- Takes a delivery robot's 15 kg load from the ribs of a plastic cap above it into the frame below. Positions in mm from the robot's centre, y rearward.
- M6 screws into uprights at (±111,61) and (±88,175) and a post at (0,−190).
- Two stiffening bars lie underneath, each with M5 threads at (±163.3,−144.8), (±145.1,−41.4), (±127,61) and (±107.6,171.3).
- Shelves bolt on from above with M6 at (±100,±100).
- The cap's four ball studs snap into rubber grommets for 9 mm holes at (±140,±125). Its two tabs, 16 mm wide, pass downward at x ±88, y 183 to 185.4.
- A mechanic must reach plugs below through the middle.
- The cap's wall leaves 422 × 436 mm, with bulged sides and round corners.
- Annual need: 1,000.

The bars and the post hold up the front, so the sheet only spans between them. The widest span is about 300 mm from bar to bar, just ahead of the middle opening. With all 150 N in its middle and 100 mm of sheet working, the stress at 3 mm thickness is 150 × 300 / 4 / 150 = 75 MPa. 5052-H32 aluminium carries that and saves weight high up.

At 3 mm the sheet also takes clinched M6 nuts. They sit in 8.7 mm holes at the shelf points, pressed in from below, so that a bolt pulls them into the sheet.

The middle is open over 130 × 130 mm with 15 mm corners. That lets a hand in and stays 35 mm inside the shelf points.

The two notches for the tabs are 22 mm wide and run out to the rear edge. The outline is 414 × 428 mm, 4 mm clear of the cap's wall. Everything is flat, so a laser cuts the whole piece. That leaves sharp edges and burrs, so both faces are deburred afterwards, above all round the middle opening, where a hand goes in. At the four 8.7 mm holes, burrs are only taken off flush and the edges stay square, because the nuts clinch into that metal.

The model, in build123d:

```python
"""Deck plate."""

import functools
import math
from build123d import *

WIDTH, LENGTH = 430, 444
END_R, SIDE_R, CORNER_R = 660, 820, 104
CLEAR = {3: 3.4, 4: 4.5, 5: 5.5, 6: 6.6}  # ISO 273 medium
CLINCH_HOLE = {3: 4.2, 4: 5.4, 6: 8.7}
POST_Y = -190
DECK_Z = 344
DECK_T = 3
DECK_INSET = 8
BAR = 16
SIDE_UPRIGHT, REAR_UPRIGHT = (111, 61), (88, 175)
RAIL_AT = (127, 61)
RAIL_TURN = 10
RAIL_HOLES = (-209, -104, 0, 112)
PAYLOAD_PITCH, DECK_HATCH = 200, 130  # four M6 round a service opening
TAB_W, TAB_T = 16, 2.4  # the cap's rear tabs
PANEL_BACK = REAR_UPRIGHT[1] + BAR / 2 + TAB_T
STUD_X = 140
STUD_Y = 125


def pair(*spots):
    """Each spot and its mirror image on the other side."""
    return [(side * x, y) for x, y in spots for side in (1, -1)]


def four(x, y):
    return pair((x, -y), (x, y))


def spots(places, offsets, z=0.0):
    """Each offset at each place."""
    return [place * Pos(x, y, z) for place in places for x, y in offsets]


def in_plan(places):
    return [(place.position.X, place.position.Y) for place in places]


PAYLOAD_POINTS = four(PAYLOAD_PITCH / 2, PAYLOAD_PITCH / 2)
CLIP_HOLE = 9


def plan(inset=0.0, z=0.0):
    """The body's outline, so far inside the shell's face and at that height."""
    end, side = Vector(0, LENGTH / 2 - END_R), Vector(WIDTH / 2 - SIDE_R, 0)
    a, b, c = END_R - CORNER_R, SIDE_R - CORNER_R, (side - end).length
    corner = end + (side - end).normalized().rotate(Axis.Z, -math.degrees(math.acos((a * a + c * c - b * b) / (2 * a * c)))) * a
    p, q = (corner + (corner - centre).normalized() * (CORNER_R - inset) for centre in (side, end))
    with BuildSketch(Plane.XY.offset(z)) as outline:
        with BuildLine():
            spots = [(p.X, -p.Y), (p.X, p.Y), (q.X, q.Y), (-q.X, q.Y), (-p.X, p.Y), (-p.X, -p.Y), (-q.X, -q.Y), (q.X, -q.Y)]
            for start, stop, radius in zip(spots, spots[1:] + spots[:1], (SIDE_R, CORNER_R, END_R, CORNER_R) * 2):
                RadiusArc(start, stop, inset - radius)
        make_face()
    return outline.sketch


UPRIGHTS = pair(SIDE_UPRIGHT, REAR_UPRIGHT)
PILLARS = UPRIGHTS + [(0, POST_Y)]
RAILS = [Location((side * RAIL_AT[0], RAIL_AT[1], DECK_Z), (0, 0, side * RAIL_TURN)) for side in (1, -1)]
RAIL_SCREWS = in_plan(spots(RAILS, [(0, y) for y in RAIL_HOLES]))


def deck_outline():
    with BuildSketch() as outline:
        add(plan(DECK_INSET))
        with Locations(*pair((REAR_UPRIGHT[0], PANEL_BACK - TAB_T - 1))):  # the cap's tabs pass here
            RectangleRounded(TAB_W + 6, 40, 2, align=(Align.CENTER, Align.MIN), mode=Mode.SUBTRACT)
        RectangleRounded(DECK_HATCH, DECK_HATCH, 15, mode=Mode.SUBTRACT)
        for d, places in ((CLEAR[6], PILLARS), (CLEAR[5], RAIL_SCREWS), (CLINCH_HOLE[6], PAYLOAD_POINTS), (CLIP_HOLE, four(STUD_X, STUD_Y))):
            with Locations(*places):
                Circle(d / 2, mode=Mode.SUBTRACT)
    return outline.sketch


@functools.cache
def make_deck_plate():
    """Takes the payload from the cap's ribs into the rails and uprights."""
    with BuildPart() as plate:
        extrude(deck_outline(), amount=DECK_T)
    return plate.part


result = make_deck_plate()
```
